Along the front edge of a robot gripper hangs a pan of thin sheet, and beside it moving jaw plates pass. This piece spreads the clamping of the pan's screws and takes knocks on that edge.

- Datum: the pan's leftmost screw. The M5 screws stand in one level line at 0, 180, 360, 540, 636 and 765 mm, and go through the pan's upright wall into nuts behind it.
- It must screen the edge from -140 to 1,050 mm.
- The jaw plates run 22 mm behind the face of the pan's wall.
- Knock: 50 N at either end, from the front, without touching a jaw plate.
- Keep it at least 30 mm above the table, which lies 69 mm below the screws.
- 12 a year.

The part is long, straight and the same all along, so I saw it from extruded 6061-T6 angle and drill six M5 clearance holes on a jig.

The section is 40 mm high and 25 mm deep, with 4 mm walls. The upright leg lies on the pan's wall and spreads the screws' clamping; its lower edge is 40 mm above the table. The top leg points forwards, takes the knocks and stiffens the strip against them.

The length is 1,330 mm, from -161 to 1,169 mm, which covers the range asked for. The right end is then free for 404 mm past the last screw. A 50 N knock there bends it back about 2 mm, well short of the jaw plates 22 mm behind. That is enough for touches but not for a collision.

The model, in OpenSCAD:

```openscad
/*
Front strip. Its origin is the middle of its length, on its back and its top; -Y is the front and Z is up.

The pan's leftmost screw, the brief's datum, lies at x = -504, z = -11.
PAN_SCREWS_X and STRIP_X count from the gripper's middle, PAN_SCREW_Z and STRIP_TOP from the table.
*/

$fn = 96;

CLEARANCE = 5.5;  // M5
LOW_HANGER_X = -380;
PAN_SCREWS_X = [-560, LOW_HANGER_X, -200, -20, 76, 205];
PAN_SCREW_Z = 69;
STRIP_X = -56;
STRIP_LENGTH = 1330;
STRIP_TOP = 80;
STRIP_W = 25;
STRIP_H = 40;
STRIP_T = 4;
eps = 0.01;

// A clearance hole through `depth`, along +Y.
module clear(at, depth) {
    translate(at)
        rotate([-90, 0, 0])
            translate([0, 0, -eps])
                cylinder(d = CLEARANCE, h = depth + 2 * eps);
}

module strip_holes() {
    for (x = PAN_SCREWS_X)
        clear([x - STRIP_X, -STRIP_T, PAN_SCREW_Z - STRIP_TOP], STRIP_T);
}

STRIP_SECTION = [
    [0, 0], [-STRIP_W, 0], [-STRIP_W, -STRIP_T],
    [-STRIP_T, -STRIP_T], [-STRIP_T, -STRIP_H], [0, -STRIP_H]
];

module strip() {
    difference() {
        rotate([90, 0, 90])
            linear_extrude(height = STRIP_LENGTH, center = true)
                polygon(STRIP_SECTION);
        strip_holes();
    }
}

strip();
```
